- Wets a rotating brush, 400 mm long and 90 mm across, evenly with water and detergent, at 300 mL/min.
- Datum: the bar's axis, at the middle of the brush's length; x to the right, in mm.
- The brush's axis is parallel, 58.7 away, down and to the rear at about 45°.
- Left side plate: from x -206 to -203, with a 14.2 hole that has two flats 12.2 apart. The flats run along the 45° line towards the brush.
- A hose elbow with an M10 x 1 thread, 8 long, screws in from outside this plate, with sealant on its thread.
- Right side plate: inner face at x 203, with a 12.4 hole. An M10 x 1 plug with a 12 mm head, also with sealant on its thread, closes the bar there and sits in that hole.
- Scale and lint must be easy to flush out.
- 2,000 a year.

Even wetting asks for a bore much larger than the outlets. Ten 1.5 mm holes have 18 mm² together, and the 9 mm bore has 64 mm², so on a level floor the far holes get nearly as much as the near ones. They lie 40 mm apart over 360 mm. The water leaves at about 0.3 m/s, and the bar's surface is only 7 mm from the brush.

Standard stainless tube, 14 x 2.5 mm, is sawn to 408.8 mm. The 9 mm bore is already close to the core of an M10 x 1 thread, so both ends are tapped 10 mm deep. With the plug out, a rod or a jet clears the whole bore.

Two flats, 12 mm apart, are milled on the left end, parallel to the jets, so the side plate aims them. They also let the bar in half a turn round, with the jets away from the brush, so the fitter must see that the holes face the brush. The flats are 2.8 mm long in a 3 mm plate. The elbow therefore tightens on the plate and not on the bar's end.

CAD program (build123d, mm):

```python
"""Drip bar, drawn with its jets straight down. In place it is turned 45° about its axis, so that they point down and to the rear, at the brush."""

from build123d import *

def both(*points):
    """Each point and its mirror image in x."""
    return [(s * p[0], *p[1:]) for p in points for s in (-1, 1)]


HOOD_HALF = 203
DRIP_TUBE = (14, 2.5)
DRIP_HOLES = range(-180, 181, 40)
DRIP_FLATS = (12, 2.8)
CUT = Mode.SUBTRACT


def side_on(x):
    """Upright at x, with (y, z) as its axes; it looks to the right."""
    return Plane.YZ.offset(x)


def discs(plane, d, points=((0, 0),)):
    with BuildSketch(plane) as sketch:
        with Locations(*points):
            Circle(d / 2)
    return sketch.sketch


def pads(plane, w, h, r=0, points=((0, 0),)):
    with BuildSketch(plane) as sketch:
        with Locations(*points):
            RectangleRounded(w, h, r) if r else Rectangle(w, h)
    return sketch.sketch


DRIP_ENDS = (-HOOD_HALF - DRIP_FLATS[1], HOOD_HALF)

(d, wall), (left, right) = DRIP_TUBE, DRIP_ENDS
with BuildPart() as bar:
    extrude(discs(side_on(left), d), right - left)
    extrude(discs(side_on(left), d - 2 * wall), right - left, mode=CUT)
    for x, way in ((left, 1), (right, -1)):
        extrude(discs(side_on(x), 10), way * 10, mode=CUT)  # M10 x 1
    extrude(pads(side_on(left), 2, d, points=both((DRIP_FLATS[0] / 2 + 1, 0))), DRIP_FLATS[1], mode=CUT)  # the flats aim the jets
    extrude(discs(Plane.XY, 1.5, [(x, 0) for x in DRIP_HOLES]), -d, mode=CUT)

result = bar.part
```
